A gearmotor of 1.98 kg is bolted to a mower's side wall by its gearbox end only, and its free end needs steadying. Take the motor's axis as datum. The case is 57 mm in diameter and lies in a moulded saddle. On either side, 47.5 mm out, stands a boss for a 3.5 mm thread-forming screw, its top 15 mm above the axis.

A round rubber pad, 14 mm across and 3 mm thick, goes between the motor's crown and your part, and should be squeezed by a fifth. Allow for an upward jolt of 3 g, about 45 N at this point. A battery pocket passes overhead, 40 mm above the axis. The inside of the tub is dry, apart from condensation. Build rate: two per mower, 2,000 a year.

I bridge the motor with a hat-shaped strap, folded from 1.5 mm galvanised sheet, 16 mm wide. The zinc is enough against condensation.

The crown of the motor stands 13.5 mm above the bosses and the squeezed pad takes 2.4, so the inside height is 15.9 mm. The top is then 32.4 mm above the axis, under the 40 allowed. The legs stand 59 mm apart and start 15 mm above the axis, where the round case is already narrower. They clear it by more than 5 mm on each side, so only the pad touches it.

The feet reach 53.5 mm out and have 4 mm holes for the screws, which share the 45 N. The blank is a plain strip with two holes; laser and press brake need no tool of their own.

The part in build123d (millimetres):

```python
"""Motor strap. The origin is midway between the feet, level with the tops of the bosses: 15 above the motor's axis, which runs along y. z points up; AXLE_Z and STRAP_Z are heights above the ground."""

import math
from functools import cache
from build123d import *

ADD = Mode.ADD
CUT = Mode.SUBTRACT
AXLE_Z = 155
STRAP_SCREWS = 47.5
STRAP_END = 53.5
STRAP_Z = 170
STRAP = (16, 1.5)
STRAP_PAD = (14, 3)  # diameter and thickness; squeezed by a fifth
MOTOR_D = 57


def rod(d, z0, z1, mode=ADD):
    """A cylinder along z at the current locations."""
    with Locations((0, 0, (z0 + z1) / 2)):
        Cylinder(d / 2, abs(z1 - z0), mode=mode)


def rounded(corners, grow=0):
    """A face from corners (x, y) or (x, y, radius), grown outward by grow."""
    spots = [Vector(c[0], c[1]) for c in corners]
    hand = math.copysign(1, sum(a.cross(b).Z for a, b in zip(spots, spots[1:] + spots[:1])))
    arcs = []
    for k, c in enumerate(corners):
        back, on = (spots[k] - spots[k - 1]).normalized(), (spots[(k + 1) % len(spots)] - spots[k]).normalized()
        a, b = (Vector(v.Y, -v.X) * hand for v in (back, on))
        at = spots[k] + (a + b) * (grow / (1 + a.dot(b)))
        if len(c) < 3 or not c[2]:
            arcs.append([at])
            continue
        r = max(c[2] + grow * math.copysign(1, back.cross(on).Z * hand), 0.4)
        half = math.acos(back.dot(on)) / 2
        arcs.append([at - back * (r * math.tan(half)), at + (on - back).normalized() * (r / math.cos(half) - r), at + on * (r * math.tan(half))])
    edges = []
    for arc, following in zip(arcs, arcs[1:] + arcs[:1]):
        edges += [Edge.make_three_point_arc(*arc)] if len(arc) > 1 else []
        edges.append(Edge.make_line(arc[-1], following[0]))
    return Face(Wire(edges))


def prism(corners, z0, z1, plane=Plane.XY, grow=0):
    return Solid.extrude(plane.offset(z0) * rounded(corners, grow), plane.z_dir * (z1 - z0))


def upright(corners):
    """Corners on one side of x = 0, and their mirror images."""
    return [*corners, *((-c[0], *c[1:]) for c in reversed(corners))]


STRAP_HIGH, STRAP_HALF = AXLE_Z + MOTOR_D / 2 + 0.8 * STRAP_PAD[1] - STRAP_Z, MOTOR_D / 2 + 1


@cache
def make_motor_strap():
    (wide, sheet), end = STRAP, STRAP_END
    under = [(-end, 0), (-STRAP_HALF, 0, 2 * sheet), (-STRAP_HALF, STRAP_HIGH, sheet)]
    over = [(-STRAP_HALF - sheet, STRAP_HIGH + sheet, 2 * sheet), (-STRAP_HALF - sheet, sheet, sheet), (-end, sheet)]
    with BuildPart() as strap:
        add(prism([*upright(under), *upright(over[::-1])[::-1]], -wide / 2, wide / 2, Plane.XZ))
        with Locations((-STRAP_SCREWS, 0), (STRAP_SCREWS, 0)):
            rod(4, -1, 3, CUT)
    return strap.part


result = make_motor_strap()
```
